- Links two side bars of a robot's tool platform so that they stay parallel while the tool turns 47 degrees each way.
- Pins of 12 stand under the bars, 200 apart. Each carries a ball bearing 12 x 32 x 10, whose upper face lies 4.5 below the bar.
- A spacer fills those 4.5: body 16, with a collar of 18 x 1.2 at the bearing. It should not fall out when the pin is drawn.
- Room: 20 below the bars, down to the tool's plane. At full turn the tool plate comes within 42 of the line between the pins.
- Load: push or pull along that line. Allow 2 kN, the platform's worst tilt of 220 Nm over the lever of 112 that is left at full turn.
- Quantity: 20 a year.

The load is small: 2 kN on the section through a bearing gives about 11 MPa. So the bearings set the size, not strength. A rim of 5 mm round each 32 mm bearing makes the link 42 mm wide with round ends, and 16 mm thick. That leaves 2 mm to the side bars.

I mill it from 6061-T6, both bores and their circlip grooves in one set-up, because the distance between the bearings has to match the 200 mm of the pins.

Each bearing goes in from below against a 2.5 mm lip, and a circlip holds it. The seat is 0.025 mm under size, to stay firm when the aluminium warms up.

The lip is stepped. Next to the bearing it opens to 27 mm, which gives the spacer's collar room to turn. Its last millimetre narrows to 16.5 mm, which lets the body through but not the collar, so the spacer is captive.

CAD program (CadQuery, mm):

```python
"""Tie. Its lower face is z = 0, 18 below the side bars; the pins' axes are at x = 100 and -100."""

import cadquery as cq

B6201 = (12, 32, 10)
RING = {32: (33.7, 1.2, 1.3), 35: (37, 1.5, 1.6), 42: (44.5, 1.75, 1.85)}  # DIN 472: groove, thickness, groove width
LEAD_IN = 0.5
FIRM = 0.025
SPACER_ROOM = 1.5
SPACER_PLAY = 0.5
PIVOT_X = 100
TIE_W = 42
TIE_T = 16
TIE_LIP = 2.5
TIE_LIP_D = 27
TIE_BORE = B6201[1] - FIRM
TIE_RING_Z = TIE_T - TIE_LIP - B6201[2]
TIE_SPACER_D = 16

PIVOTS = [(PIVOT_X, 0), (-PIVOT_X, 0)]

# It makes a parallelogram with the tool plate and the two side bars; without it little would resist one tilt of the platform
groove_d, _, groove_w = RING[B6201[1]]
grooves = (
    cq.Workplane("XY", origin=(0, 0, TIE_RING_Z - groove_w))
    .pushPoints(PIVOTS)
    .circle(groove_d / 2)
    .extrude(groove_w)
)
tie = (
    cq.Workplane("XY")
    .slot2D(2 * PIVOT_X + TIE_W, TIE_W)
    .extrude(TIE_T)
    .pushPoints(PIVOTS)
    .circle(TIE_BORE / 2)
    .cutBlind(TIE_T - TIE_LIP)
    .faces("<Z")
    .edges(cq.selectors.RadiusNthSelector(0))
    .chamfer(LEAD_IN)
    .pushPoints(PIVOTS)
    .circle(TIE_LIP_D / 2)
    .cutBlind(TIE_T - TIE_LIP + SPACER_ROOM)
    .pushPoints(PIVOTS)
    .circle((TIE_SPACER_D + SPACER_PLAY) / 2)
    .cutBlind(TIE_T)
    .cut(grooves)
)

result = tie
```
